Each of a robot's two battery packs needs a bed that guides it onto its plug as the user pushes it in from behind. Ten beds a year. The robot shakes and tilts past 30 degrees.

Datum: the pack's centre line, the top of two cross bars, and the front bar's middle. The bars are 20 mm wide, 142 mm apart, with M5 threads 58 mm either side of the centre line. Straps over the pack share those screws, with feet 20 mm wide.

The pack is 90 wide, 160 long, 70 high and weighs 1.5 kg. Fully home, its front is 13.4 mm ahead of the datum. Its socket is in the middle, 22 mm above its underside. The matching plug fits a 22 mm panel hole and has a 5 mm flange towards the pack. A fuse holder, 30 x 36 mm with M4 screws 26 mm apart, belongs next to the plug. The hull's rear cover starts 152 mm behind the datum.

The bed needs a floor, side guides and an upright for the plug, all in line with each other. One piece of 2 mm 5052-H32, laser cut and bent, gives that with no joints.

The floor is 2 mm thick, so the socket's centre comes 24 mm above the bars, and the plug's 22.5 mm hole is at that height. The upright's rear face is 5 mm ahead of the pack's front, which is the flange's thickness. The upright is 56 mm wide and 78 high. Above the plug, two clinch nuts at 60 mm hold the fuse holder on the far side from the pack.

Side lips, 16 mm high and 102 long, stand between the bars and leave the pack 1.5 mm on each side. They stop short of the bars, where the floor widens into feet of 130 x 20 mm under the straps. The floor runs back to the rear cover, so the pack is carried as soon as it enters.

The model, in build123d:

```python
"""Battery tray. x = 0 is the pack's centre line, z = 0 the top of the bars, and y runs to the rear, with the front bar's middle at y = 448."""

from build123d import *

SIDES = (1, -1)  # left, right
COARSE = {4: 4.8, 5: 5.8, 6: 7}  # clearance holes in laser-cut sheet
BAR = 20
TAIL_Y = 600
GEARBOX_BAR = (TAIL_Y - BAR / 2, 166)
BATTERY_BAR = (448, GEARBOX_BAR[1])
BAR_UPRIGHT_X = (50, 166)
COVER_T = 2
PANEL_HOLE = 22.5
CLINCH = {4: (5.4, 7.9), 5: (6.4, 8.7)}
PACK, PACK_X, PACK_GAP, PACK_PLUG_Z, PACK_FUSE_Z = (90, 160, 70), sum(BAR_UPRIGHT_X) / 2, 1.5, 200, 236
PACK_PLUG = (28, 5, 17, 9)
TRAY_T = 2
TRAY_Z = GEARBOX_BAR[1] + BAR / 2
TRAY_LIP = 16
TRAY_WALL = (56, 78)
PAD, PAD_SQUEEZE = (80, 40, 10), 2.6
PACK_Y = TAIL_Y + COVER_T - PAD[2] + PAD_SQUEEZE - PACK[1]
TRAY_Y, FOOT_X = PACK_Y - PACK_PLUG[1] - TRAY_T, BAR_UPRIGHT_X[1] - PACK_X
STRAP_X, STRAP_END = PACK[0] / 2 + PACK_GAP + TRAY_T / 2, FOOT_X + 7
LIP_LINE = [(k * STRAP_X, z) for k in (-1, 1) for z in (TRAY_LIP, TRAY_T / 2)[::-k]]
WALL_LINE = [(TRAY_Y + TRAY_T / 2, TRAY_WALL[1]), (TRAY_Y + TRAY_T / 2, TRAY_T / 2), (TAIL_Y, TRAY_T / 2)]
TRAY_LIP_Y = (BATTERY_BAR[0] + BAR, GEARBOX_BAR[0] - BAR)
FUSE = (30, 36, 18)
UNIT_EAR = 10


def bent_section(plane, line, thickness):
    """Sheet along its middle line, bent to an inside radius of one thickness."""
    with BuildSketch(plane) as section:
        with BuildLine():
            FilletPolyline(*line, radius=1.5 * thickness)
        trace(line_width=thickness)
    return section.sketch


def ear_holes(size):
    return [(0, k * (size[1] - UNIT_EAR) / 2) for k in SIDES]


STRAP_HOLES = [(k * FOOT_X, 0) for k in SIDES]
STRAP_YS = (BATTERY_BAR[0], GEARBOX_BAR[0])
PACK_FUSE_HOLES = [(y, PACK_FUSE_Z - TRAY_Z) for x, y in ear_holes(FUSE)]


def tray_feet():
    """They lie on the two bars, under the straps."""
    with BuildSketch() as feet:
        with Locations(*[(0, y) for y in STRAP_YS]):
            Rectangle(2 * STRAP_END, BAR)
            with Locations(*STRAP_HOLES):
                Circle(COARSE[5] / 2, mode=Mode.SUBTRACT)
    return feet.sketch


def facing(way, point):
    """Z along way x Y; X stays."""
    return Location(Plane(point, (1, 0, 0), (0, way, 0)))


with BuildPart() as tray:
    extrude(bent_section(Plane.YZ, WALL_LINE, TRAY_T), amount=TRAY_WALL[0] / 2, both=True)
    extrude(bent_section(Plane.XZ.offset(-TRAY_LIP_Y[0]), LIP_LINE, TRAY_T), amount=TRAY_LIP_Y[1] - TRAY_LIP_Y[0], dir=(0, 1, 0))
    extrude(tray_feet(), amount=TRAY_T)
    with Locations(facing(-1, (0, TRAY_Y, PACK_PLUG_Z - TRAY_Z))):
        Hole(PANEL_HOLE / 2, TRAY_T)
    with Locations(*[facing(-1, (x, TRAY_Y, z)) for x, z in PACK_FUSE_HOLES]):
        Hole(CLINCH[4][0] / 2, TRAY_T)

result = tray.part
```
